In the right foot of a two-legged robot, this part joins the ankle servo and a rear pivot to the sole plate.

Datum: the floor point under the ankle axis; x outward (the robot's right), y back, z up, in mm. The axis runs along y at z 9.2.

- Sole plate: top at z 1.5, x −11.5 to 33.5, y −19.5 to 25.5.
- Servo case: x −6.1 to 16.7, z 3.1 to 15.3, y −11.8 to 10.9. The rear faces of its ears lie at y −5, with M2 holes at x −8.6 and 19.2 on the axis height.
- The leg straddles the foot: inner faces at y ±20, swinging ±35°. Its rear arm turns on a bush held by an M3 screw on the axis.
- Load: 2.4 N of weight; the servo stalls at 0.18 N m.
- Desk use, with frequent falls.
- 2,000 a year.

Two ears and a pivot all have to stand square to one axis. A single folded piece of 1.5 mm 5052 holds them in line, cut by laser and bent on a brake.

The base lies on the sole with its top at z 3, 0.1 under the servo. Two posts rise behind the ears with their front faces at y −5, each 0.3 clear of the case. At stall the ear screws carry 180 / 27.8 = 6.5 N each, upright in the plane of the posts, where they are stiffest.

The rear upright ends at y 19.4, leaving 0.6 to the leg's arm, and has a 3.2 mm hole for the pivot screw. With the leg held at both ends, the servo's shaft doesn't carry the weight alone.

Relief slots 1.5 wide separate the folds from the base between and beside them. Two 2.1 mm holes, at x 12, y −13.8 and x 18, y 12.7, take rivets into the sole, clear of the servo case.

The model, in build123d:

```python
"""Right foot bracket. In the finished solid outward is -x, so the datum's x values change sign; origin, y and z are the datum's."""

from build123d import *

SHEET = 1.5
BEND_R = 1.5  # the least that 5052 bears
FOLD = SHEET + BEND_R  # from an outer face to where its bend ends
RELIEF = 1.5  # slots beside the folds
RELIEF_R = 0.7
M2_CLEAR = 2.2
M3_CLEAR = 3.2
RIVET_HOLE = 2.1
SERVO_L, SERVO_W = 22.8, 12.2
SERVO_NEAR = 6.1  # output axis to the nearer end
SERVO_FAR = SERVO_L - SERVO_NEAR
SERVO_MID = SERVO_L / 2 - SERVO_NEAR
SERVO_UP = 6.8
SERVO_PLAY = 0.3
EAR_PITCH = 27.8
EAR_HOLES = (SERVO_MID - EAR_PITCH / 2, SERVO_MID + EAR_PITCH / 2)  # toward the long end
COLLAR_H = 4
SPLINE_H = 3
SPLINE_TOP = SERVO_UP + COLLAR_H + SPLINE_H
HORN_FACE = SPLINE_TOP + 1.2
ANKLE_Z = 2 * SHEET + 0.1 + SERVO_W / 2
LEG_W, LEG_DEPTH = 12.5, 43
LEG_IN = LEG_DEPTH / 2 - SHEET
PIVOT_GAP = 0.6
SOLE_IN = -11.5
SOLE_RIVETS = ((12, -13.8), (18, 12.7))
BRACKET_OUT, BRACKET_FRONT, BRACKET_REAR = 22.5, -17, 18
POST_Y = HORN_FACE - LEG_IN  # the ankle servo's ears bear here
POST_TOP = ANKLE_Z + SERVO_W / 2
UPRIGHT_Y = LEG_IN - PIVOT_GAP
UPRIGHT_IN, UPRIGHT_OUT, UPRIGHT_TOP = -LEG_W / 2, 10.5, 16


def outline(corners, plane=Plane.XY):
    """A closed outline through corners (u, v), or (u, v, radius) where they are rounded."""
    with BuildSketch(plane) as sketch:
        with BuildLine():
            Polyline(*[c[:2] for c in corners], close=True)
        make_face()
        for u, v, radius in (c for c in corners if len(c) == 3):
            fillet(sketch.vertices().sort_by_distance((u, v, 0))[0], radius)
    return sketch.sketch


def bend_section(centre, one_way, other_way):
    """The section of a square bend about centre, between two outward directions."""
    with BuildSketch(Plane(centre, x_dir=one_way, z_dir=Vector(one_way).cross(Vector(other_way)))) as sketch:
        Circle(FOLD)
        Circle(BEND_R, mode=Mode.SUBTRACT)
        Rectangle(FOLD, FOLD, align=Align.MIN, mode=Mode.INTERSECT)
    return sketch.sketch


def across_y(y):
    """The upright plane at y; it faces the front."""
    return Plane.XZ.offset(-y)


def make_left_foot_bracket():
    near, far = -SERVO_NEAR - SERVO_PLAY, SERVO_FAR + SERVO_PLAY
    front, rear, rise = POST_Y + FOLD, UPRIGHT_Y - FOLD, SHEET + FOLD
    base = [(SOLE_IN, front), (near, front), (near, front + RELIEF, RELIEF_R), (near + RELIEF, front + RELIEF, RELIEF_R),
            (near + RELIEF, BRACKET_FRONT, 2), (far - RELIEF, BRACKET_FRONT, 2),
            (far - RELIEF, front + RELIEF, RELIEF_R), (far, front + RELIEF, RELIEF_R), (far, front), (BRACKET_OUT, front),
            (BRACKET_OUT, BRACKET_REAR, 2), (UPRIGHT_OUT + RELIEF, BRACKET_REAR, 1),
            (UPRIGHT_OUT + RELIEF, rear - RELIEF, RELIEF_R), (UPRIGHT_OUT, rear - RELIEF, RELIEF_R), (UPRIGHT_OUT, rear),
            (UPRIGHT_IN, rear), (UPRIGHT_IN, rear - RELIEF, RELIEF_R), (SOLE_IN, rear - RELIEF, 2)]
    with BuildPart() as bracket:
        extrude(outline(base, Plane.XY.offset(SHEET)), SHEET, dir=(0, 0, 1))
        for x0, x1 in ((SOLE_IN, near), (far, BRACKET_OUT)):  # a post behind each ear
            extrude(bend_section((x0, front, rise), (0, -1, 0), (0, 0, -1)), x1 - x0, dir=(1, 0, 0))
            extrude(outline([(x0, rise), (x1, rise), (x1, POST_TOP, 2.4), (x0, POST_TOP, 2.4)], across_y(POST_Y)), SHEET, dir=(0, 1, 0))
        extrude(bend_section((UPRIGHT_IN, rear, rise), (0, 1, 0), (0, 0, -1)), UPRIGHT_OUT - UPRIGHT_IN, dir=(1, 0, 0))
        upright = [(UPRIGHT_IN, rise), (UPRIGHT_OUT, rise), (UPRIGHT_OUT, UPRIGHT_TOP, 3), (UPRIGHT_IN, UPRIGHT_TOP, 3)]
        extrude(outline(upright, across_y(UPRIGHT_Y)), SHEET, dir=(0, -1, 0))
        with Locations(across_y(POST_Y)), Locations(*[(x, ANKLE_Z) for x in EAR_HOLES]):
            Hole(M2_CLEAR / 2, SHEET)
        with Locations(across_y(UPRIGHT_Y)), Locations((0, ANKLE_Z)):  # pivot screw
            Hole(M3_CLEAR / 2, SHEET)
        with Locations(*[(x, y, 2 * SHEET) for x, y in SOLE_RIVETS]):
            Hole(RIVET_HOLE / 2, SHEET)
    return bracket.part


with BuildPart() as bracket:
    add(mirror(make_left_foot_bracket(), Plane.YZ, mode=Mode.PRIVATE))

result = bracket.part
```
